Two toothed belts run along the side of a robot's wrist, and they need a cover that keeps dust and wash water out to IP65. The wrist offers a flat, milled land round them: two half circles 300 mm apart, joined by straight sides, from 54 mm to 74 mm radius. Threads may be placed anywhere in that land. Measured from it, the pulleys, nuts and screw heads stand up to 58 mm high. The idlers reach 48 mm from the centre line. The cover moves with the wrist near car bodies, so it gets knocked and should not catch on anything. It must come off to tighten the belts. The number is 400 a year.

A deep, rounded tray that may be knocked calls for a casting. At this volume I sand-cast it in aluminium A356, which keeps weight off the wrist. Outside it is 68 mm high with walls leaning 6° and a 20 mm radius round the top, so it slides off what it touches and draws from the sand. The roof is 6 mm, and inside there are 62 mm of height, 4 mm above the tallest part.

The 20 mm land has to hold both seal and screws. An O-ring of 2.5 mm cord lies in a groove 3 mm wide and 2 mm deep on the inside, at 58.5 mm radius. Twelve M6 screws stand outside it at 65 mm, where they cannot leak. Their heads are sunk onto seats 18 mm above the joint, which keeps the screws short.

The model, in FreeCAD:

```python
"""Belt cover."""

import math
import FreeCAD as App
import Part
from FreeCAD import Vector

STOCK = 3  # on machined faces of castings
EDGE_BREAK = 0.5
CORD_GROOVE = (3, 2)
SCREW_CLEARANCE = 6.6
SCREW_SEAT_D = 16
BELT_RIM = 74
BELT_ROOM = 54
BELT_SCREW_LINE = 65
BELT_COVER_HEIGHT = 68
BELT_SCREW_SEAT = 18
BELT_SEAL_LINE = 58.5
A5_APEX = 300
Z = Vector(0, 0, 1)


def polar(radius, angle):
    return radius * math.cos(math.radians(angle)), radius * math.sin(math.radians(angle))


def at(r, z):
    """A point of the cover's section, which stands at the end of its straight sides."""
    return Vector(A5_APEX / 2, r, z)


def drafted(r, z, taper):
    """The radius at a height of a wall that has radius r at the unmachined foot."""
    return r - (z + STOCK) * math.tan(math.radians(taper))


def rounded(r, z, taper, radius):
    """Start, middle and end of the fillet between a drafted wall and its flat top."""
    run = radius * math.tan(math.radians(90 - taper) / 2)
    points = [polar(radius, angle) for angle in (taper, (90 + taper) / 2, 90)]
    return [at(r - run + u, z - radius + v) for u, v in points]


BELT_SCREWS = [(u * A5_APEX / 2, v * BELT_SCREW_LINE) for u in (-0.75, -0.25, 0.25, 0.75) for v in (-1, 1)]
BELT_SCREWS += [(u * (A5_APEX / 2 + polar(BELT_SCREW_LINE, 45)[0]), v * polar(BELT_SCREW_LINE, 45)[1]) for u in (-1, 1) for v in (-1, 1)]

# section through the wall, with the seal groove and the broken edge of the joint face
room_top = BELT_COVER_HEIGHT - 6
skin = rounded(drafted(BELT_RIM, BELT_COVER_HEIGHT, 6), BELT_COVER_HEIGHT, 6, 20)
room = rounded(drafted(BELT_ROOM, room_top, 2), room_top, 2, 8)
groove_in = BELT_SEAL_LINE - CORD_GROOVE[0] / 2
groove_out = BELT_SEAL_LINE + CORD_GROOVE[0] / 2
break_height = EDGE_BREAK / (1 + math.tan(math.radians(6)))

edges = [Part.Arc(*skin).toShape()]
edges += Part.makePolygon([skin[2], at(0, BELT_COVER_HEIGHT), at(0, room_top), room[2]]).Edges
edges += [Part.Arc(room[2], room[1], room[0]).toShape()]
edges += Part.makePolygon([
    room[0],
    at(drafted(BELT_ROOM, 0, 2), 0),
    at(groove_in, 0),
    at(groove_in, CORD_GROOVE[1]),
    at(groove_out, CORD_GROOVE[1]),
    at(groove_out, 0),
    at(drafted(BELT_RIM, 0, 6) - EDGE_BREAK, 0),
    at(drafted(BELT_RIM, break_height, 6), break_height),
    skin[0],
]).Edges
section = Part.Face(Part.Wire(edges))

# one straight side and one round end, then the same turned half round
side = section.extrude(Vector(-A5_APEX, 0, 0))
end = section.revolve(at(0, 0), Vector(0, 0, -1), 180)
others = [part.rotated(Vector(0, 0, 0), Z, 180) for part in (side, end)]
piece = side.multiFuse([end] + others).removeSplitter()

# screws, with seats that are open to the outside
for x, y in BELT_SCREWS:
    hole = Part.makeCylinder(SCREW_CLEARANCE / 2, BELT_COVER_HEIGHT + 1, Vector(x, y, -1))
    seat = Part.makeCylinder(SCREW_SEAT_D / 2, BELT_COVER_HEIGHT - BELT_SCREW_SEAT)
    # the cylinder's seam faces outwards, clear of the wall
    outwards = math.degrees(math.atan2(y, x - max(-A5_APEX / 2, min(A5_APEX / 2, x))))
    seat.Placement = App.Placement(Vector(x, y, BELT_SCREW_SEAT), App.Rotation(Z, outwards))
    piece = piece.cut(hole).cut(seat)


def on_mouth(edge):
    """Whether an edge is where a screw's seat comes out on the cast skin."""
    p = edge.valueAt((edge.FirstParameter + edge.LastParameter) / 2)
    return p.z > BELT_SCREW_SEAT + 0.01 and any(
        abs(math.hypot(p.x - x, p.y - y) - SCREW_SEAT_D / 2) < 0.01 for x, y in BELT_SCREWS
    )


result = piece.makeFillet(EDGE_BREAK, [edge for edge in piece.Edges if on_mouth(edge)])
Part.show(result)
```
